- Turns a wing servo's horn. z 0 is the lower bearing's top face, mm.
- Bearings: bore 1.5, z -2 to 0; bore 4, z 5.75 to 7.75, fitted over the spline. End play 0.05.
- Horn: 15-tooth, 4 mm spline, M2 x 4 screw, 2.8 above the roof at z 8.15.
- Driving pinion: 11 teeth, module 0.25, 25°, shift +0.25, axis 4.625 away, free from z 3.35 to 5.6. Step about 2.4 : 1.
- On that axis turn wheels of radius 3.45 (z 0.85 to 1.25) and 3.24 (z 2.15 to 3.35).
- Sensor rotor: 1.5 bore, flat 0.34 off-axis, z -3.63 to -2.35; no play.
- Stops at ±70°: post faces in the plane across the shaft's axis, 2.7 to 3.5 out, z 1.95 to 3.35.
- Case walls: 3.55 either side.
- 0.31 N·m; 62 N sideways on the spline.
- 10,000 yearly.

Spline, wheel, stop and sensor drive must keep their angles to each other, so I make them one moulding in 16MnCr5. It is sintered, tapped, case hardened below the thread, and ground on journals, shoulders and flat.

The wheel has 26 teeth, 2.1 wide, and a tip circle of 6.85. Its shift of -0.25 balances the pinion's.

Below it the neck is 2.1 and clears the nearest wheel by 0.125. The teeth push with 105 N; with the 62 N on the spline at its worst angle, that puts 52 N on the lower bearing. At the wheel, 4.5 away, that is about 235 N·mm, or 260 MPa in the neck.

The spline is 3.9 over its tips, so the 4 mm bearing slides over it to the 3.995 journal.

A lug 40° wide hangs 1.4 under the wheel. After 70° its edge stands square across the case and lands flat on a post. The end flat lies 0.35 off-axis, so the rotor grips it by 0.01; a ramp turns the rotor into line.

The part in CadQuery (millimetres):

```python
"""Output shaft. Spline, journals, wheel and stop lug in one piece; z = 0 is the wheel's underside. With stock on journals, shoulders and flat it is the blank."""

import math
import cadquery as cq


class Gear:
    def __init__(self, module, pressure_angle, teeth, shift, thinning=0, addendum=1):
        self.module = module
        self.pressure_angle = pressure_angle
        self.teeth = teeth
        self.shift = shift
        self.thinning = thinning
        self.addendum = addendum


bottom_h, frame_h, top_h = 6, 6.3, 6.2
z_frame = bottom_h
z_cover = z_frame + frame_h
z_roof = z_cover + top_h
lead_in, half_lead_in = 0.3, 0.15  # where a wall is too thin for the whole lead-in, both parts have half of it
dedendum = {20: 1.25, 25: 1.15}  # in modules, by pressure angle
output_wheel = Gear(0.25, 25, 26, -0.25, 0.025, addendum=0.95)
z_deck = 10.35
deck_gap = 0.25
thin_face, third_face, fourth_face, output_face = 0.4, 0.55, 1.2, 2.1
thin_gap, wheel_gap, end_play = 0.2, 0.15, 0.05  # end play and tilt take 0.11 of the gap over a thin wheel
z_wheel_1 = z_deck + deck_gap
z_wheel_2 = z_wheel_1 + thin_face + thin_gap
z_wheel_3 = z_wheel_2 + thin_face + thin_gap
z_wheel_4 = z_wheel_3 + third_face + wheel_gap
z_wheel_5 = z_wheel_4 + fourth_face + wheel_gap
hub_d = 4.6
hub_h = 0.1
z_ceiling = z_wheel_5 + output_face + hub_h + end_play
spline_teeth, spline_d, spline_root_d, spline_land, spline_h, spline_chamfer = 15, 3.9, 3.3, 0.16, 2.8, 0.35
neck_d, journal_play, drive_flat, drive_l, drive_taper = 2.1, 0.005, 0.35, 1.4, 0.2
horn_screw_d = 2
horn_screw_pitch = 0.4
horn_tap_depth, horn_drill_depth = 4, 4.7
horn_countersink_d = 2.4
upper_bearing, lower_bearing = (4, 7, 2), (1.5, 5, 2)
seat_shoulder = 0.35
z_upper_seat, z_lower_seat = z_ceiling + upper_bearing[2], z_deck - lower_bearing[2]
stop_angle, lug_l = 70, z_wheel_5 - z_cover - wheel_gap
pot_h = 1.5
pot_floor = 0.2
z_pot = z_lower_seat - seat_shoulder
z_shaft_end = z_pot - pot_h + pot_floor + wheel_gap


def tip_d(gear):
    return gear.module * (gear.teeth + 2 * gear.addendum + 2 * gear.shift)


def root_d(gear):
    return gear.module * (gear.teeth - 2 * dedendum[gear.pressure_angle] + 2 * gear.shift)


def base_d(gear):
    return gear.module * gear.teeth * math.cos(math.radians(gear.pressure_angle))


def polar(r, angle):
    return r * math.cos(angle), r * math.sin(angle)


def half_tooth(gear, r):
    """Half the angle that an involute tooth takes up at radius r."""
    alpha = math.radians(gear.pressure_angle)
    pitch_r = gear.module * gear.teeth / 2
    thickness = gear.module * (math.pi / 2 + 2 * gear.shift * math.tan(alpha)) - gear.thinning
    roll = math.acos(min(base_d(gear) / 2 / r, 1))
    return thickness / (2 * pitch_r) + math.tan(alpha) - alpha - (math.tan(roll) - roll)


def flank_foot(gear):
    """The radius at which the flanks run tangentially into one full round at the root."""
    low, high = max(base_d(gear), root_d(gear)) / 2, tip_d(gear) / 2
    while high - low > 1e-5:
        r = (low + high) / 2
        roll, gap = math.acos(base_d(gear) / 2 / r), math.pi / gear.teeth - half_tooth(gear, r)
        bottom = r * (math.cos(roll) - math.sin(gap)) / math.cos(roll + gap)
        low, high = (r, high) if bottom < root_d(gear) / 2 else (low, r)
    return high


def teeth(gear):
    """A spur gear's outline with round roots, and a tooth on +x."""
    pitch = 2 * math.pi / gear.teeth
    foot_r, tip_r = flank_foot(gear), tip_d(gear) / 2
    radii = [foot_r + (tip_r - foot_r) * (k / 4) ** 1.5 for k in range(5)]
    outline = cq.Workplane("XY").moveTo(*polar(foot_r, -half_tooth(gear, foot_r)))
    for k in range(gear.teeth):
        middle = k * pitch
        rising = [polar(r, middle - half_tooth(gear, r)) for r in radii]
        falling = [polar(r, middle + half_tooth(gear, r)) for r in reversed(radii)]
        outline = (
            outline.spline(rising[1:], includeCurrent=True)
            .threePointArc(polar(tip_r, middle), falling[0])
            .spline(falling[1:], includeCurrent=True)
            .threePointArc(polar(root_d(gear) / 2, middle + pitch / 2), polar(foot_r, middle + pitch - half_tooth(gear, foot_r)))
        )
    return outline.close()


def spline_plan():
    """Vee teeth with a land at tip and root."""
    pitch = 2 * math.pi / spline_teeth
    lands = [(size / 2, middle + side * spline_land / size) for size, middle in ((spline_d, 0), (spline_root_d, pitch / 2)) for side in (-1, 1)]
    return [polar(r, k * pitch + angle) for k in range(spline_teeth) for r, angle in lands]


def turned(*points):
    """A profile of (radius, z) points, revolved about z."""
    return cq.Workplane("XZ").polyline(points).close().revolve(360, (0, 0), (0, 1))


stock = 0

top, spline_foot, hub_top = z_roof + spline_h - z_wheel_5, z_upper_seat - z_wheel_5, output_face + hub_h + stock
journal_top, shoulder, end = spline_foot - half_lead_in, z_deck - z_wheel_5 - stock, z_shaft_end - z_wheel_5
upper_r, lower_r = ((size[0] - journal_play) / 2 + stock for size in (upper_bearing, lower_bearing))

shaft = cq.Workplane("XY").workplane(offset=journal_top).polyline(spline_plan()).close().extrude(top - journal_top)
shaft = shaft.cut(turned(
    (spline_d / 2 - spline_chamfer, top), (spline_d / 2 + spline_chamfer, top - 2 * spline_chamfer), (spline_d / 2 + spline_chamfer, top),
))

# journals for the 691X and the MR74, neck and hub
shaft = shaft.union(turned(
    (0, end), (lower_r - stock - drive_taper, end), (lower_r, end + lead_in), (lower_r, shoulder), (neck_d / 2, shoulder), (neck_d / 2, 0), (hub_d / 2, 0),
    (hub_d / 2, hub_top), (upper_r, hub_top), (upper_r, journal_top), (upper_r - half_lead_in, spline_foot), (0, spline_foot),
))
shaft = shaft.union(teeth(output_wheel).extrude(output_face).rotate((0, 0, 0), (0, 0, 1), 180 / output_wheel.teeth))

# the stop lug
lug_r, lug_angle = tip_d(output_wheel) / 2, math.radians(90 - stop_angle)
shaft = shaft.union(
    cq.Workplane("XY")
    .lineTo(*polar(lug_r, -lug_angle))
    .threePointArc((lug_r, 0), polar(lug_r, lug_angle))
    .close()
    .extrude(-lug_l)
)

# the flat that turns the potentiometer, with a ramp that turns its rotor into line
shaft = shaft.cut(
    cq.Workplane("XZ")
    .polyline([(drive_flat - drive_taper, end), (neck_d, end), (neck_d, end + drive_l), (drive_flat + stock, end + drive_l), (drive_flat + stock, end + lead_in)])
    .close()
    .extrude(neck_d, both=True)
)

if not stock:
    # M2, with countersink and the drill's point
    tap_r, drill_r, countersink_r = horn_screw_d / 2, (horn_screw_d - horn_screw_pitch) / 2, horn_countersink_d / 2
    shaft = shaft.cut(turned(
        (0, top), (countersink_r, top), (tap_r, top - (countersink_r - tap_r)), (tap_r, top - horn_tap_depth), (drill_r, top - horn_tap_depth),
        (drill_r, top - horn_drill_depth), (0, top - horn_drill_depth - drill_r / math.tan(math.radians(59))),
    ))

result = shaft
```
